A 100 g classroom quadcopter lands on four hollow plastic legs and needs something soft and non-slip under each. That makes 200,000 pieces a year.

The leg ends in a flat face, 7.0 across, which must stand 1.2 above the floor. In its middle is a 2.6 hole through a wall 1.0 thick. Above the wall the leg is hollow, 5.0 across and widening upward, with at least 8 of free height.

In a clumsy landing one leg may take 10 N. The piece must stay on when the craft skids over a hard floor, and it has to be fitted by hand from below, with no glue and no tools.

A soft thermoplastic elastomer does both jobs: it grips the floor, and it can be squeezed through the hole. So the piece is one moulding, a pad with a barbed stem.

The pad is 1.2 thick and 6.9 across at the top, just inside the leg's edge. Its lower edge is rounded by 0.7. A 10 N landing presses on about 22 mm² of flat sole, 0.45 MPa.

The stem is 2.56 thick in the 2.6 hole. Above the 1.0 wall it widens to 3.2, so about 0.3 all round holds it from falling out. It tapers to 1.8 at the tip, which finds the hole and leads the barb through. The barb's underside is nearly flat, so it is harder to pull out than to push in.

The mould parts at the pad's upper face and is gated in the pad's edge, clear of the sole.

CAD program (FreeCAD, mm):

```python
"""Foot. A soft pad whose barbed stem is pushed through the leg's floor."""

import math

import FreeCAD as App
import Part
from FreeCAD import Vector

TOE_D = 7
FOOT_H = 1.2
FOOT_STEM = 2.6

r = FOOT_STEM / 2 - 0.02
fillet_r = 0.7

# rounded lower rim of the pad
corner = Vector(TOE_D / 2 - 0.2, 0, 0)
rim = Vector(TOE_D / 2 - 0.05, 0, FOOT_H)
side = (rim - corner).normalize()
setback = fillet_r / math.tan(side.getAngle(Vector(-1, 0, 0)) / 2)
center = corner + Vector(-setback, 0, fillet_r)
arc_start = corner - Vector(setback, 0, 0)
arc_mid = center + (corner - center).normalize() * fillet_r
arc_end = corner + side * setback
arc = Part.Arc(arc_start, arc_mid, arc_end).toShape()

outline = Part.makePolygon([
    arc_end,
    rim,
    Vector(r, 0, FOOT_H),
    Vector(r, 0, FOOT_H + 1),
    Vector(r + 0.33, 0, FOOT_H + 1.05),
    Vector(r + 0.33, 0, FOOT_H + 1.4),
    Vector(r - 0.4, 0, FOOT_H + 2.6),
    Vector(0, 0, FOOT_H + 2.6),
    Vector(0, 0, 0),
    arc_start,
])
section = Part.Face(Part.Wire([arc] + outline.Edges))
foot = section.revolve(Vector(0, 0, 0), Vector(0, 0, 1), 360)

result = foot
Part.show(result)
```
